Samples in a bench refrigerated bath stand under a loose lid that seals by its weight alone and that one hand lifts up and forward with less than 10 N, over water, glycol or silicone oil at -25 to 150 °C. Measured from the deck's top face, on the centreline at the tank's front wall, the opening is 178 mm wide and runs from y -5 to the control head at y 170, whose plate stands 2.5 mm high and whose chin overhangs forward to y 156, at least 28 mm up. Between lid and deck lies a foam strip 8 mm thick, 200 mm wide overall and reaching from y -27.5 to 148.5; a handle with M5 threads at x ±55, y 69.5 goes on top, and 3,000 lids are needed a year.

The lid is drawn from 1.0 mm stainless 304 and polished. Drawing gives it a skirt without seams, where liquid would lodge, and asks for round corners: 12 mm in plan and 3 mm along the top edge.

It measures 206 x 200 mm, so it covers the foam strip on three sides and ends 0.5 mm in front of the head. There it lies 19 mm under the chin, and therefore comes off forward as well as up.

The skirt is 8.5 mm deep. With 8 mm of foam and 1 mm of sheet it ends 0.5 mm above the deck, so the weight rests on the foam and not on metal. That weight is about 46 cm³ x 7.9 g/cm³ = 0.36 kg, or 3.6 N, which leaves the handle well inside the 10 N limit. Two 5.8 mm holes, 110 mm apart, let M5 screws hold the handle from below.

The part in OpenSCAD (millimetres):

```openscad
// Lid. The origin is the middle of its top face, which lies at y 69.5
// and 9 mm above the deck, measured from the brief's datum.

$fn = 96;

PANEL_T = 1.0;
M5_CLEAR = 5.8;
LID_W = 206;
LID_L = 200;
LID_R = 12;
LID_SKIRT = 8.5;
HANDLE_SCREWS = 110;
eps = 0.01;

// Half section of a corner post, its top at y = 0 and rounded by f
module corner_profile(r, f, depth) {
    hull() {
        translate([0, -depth]) square([r, depth - f]);
        translate([0, -depth]) square([r - f, depth]);
        translate([r - f, -f]) circle(f);
    }
}

module lid_form(inset, depth) {
    r = max(LID_R - inset, 2);
    x = LID_W / 2 - inset - r;
    y = LID_L / 2 - inset - r;

    translate([0, 0, -inset])
        hull()
            for (i = [-1, 1], j = [-1, 1])
                translate([i * x, j * y, 0])
                    rotate_extrude()
                        corner_profile(r, 3 * PANEL_T - inset, depth);
}

difference() {
    lid_form(0, LID_SKIRT);
    lid_form(PANEL_T, LID_SKIRT);
    for (i = [-1, 1])
        translate([i * HANDLE_SCREWS / 2, 0, -PANEL_T - eps])
            cylinder(d = M5_CLEAR, h = PANEL_T + 2 * eps);
}
```
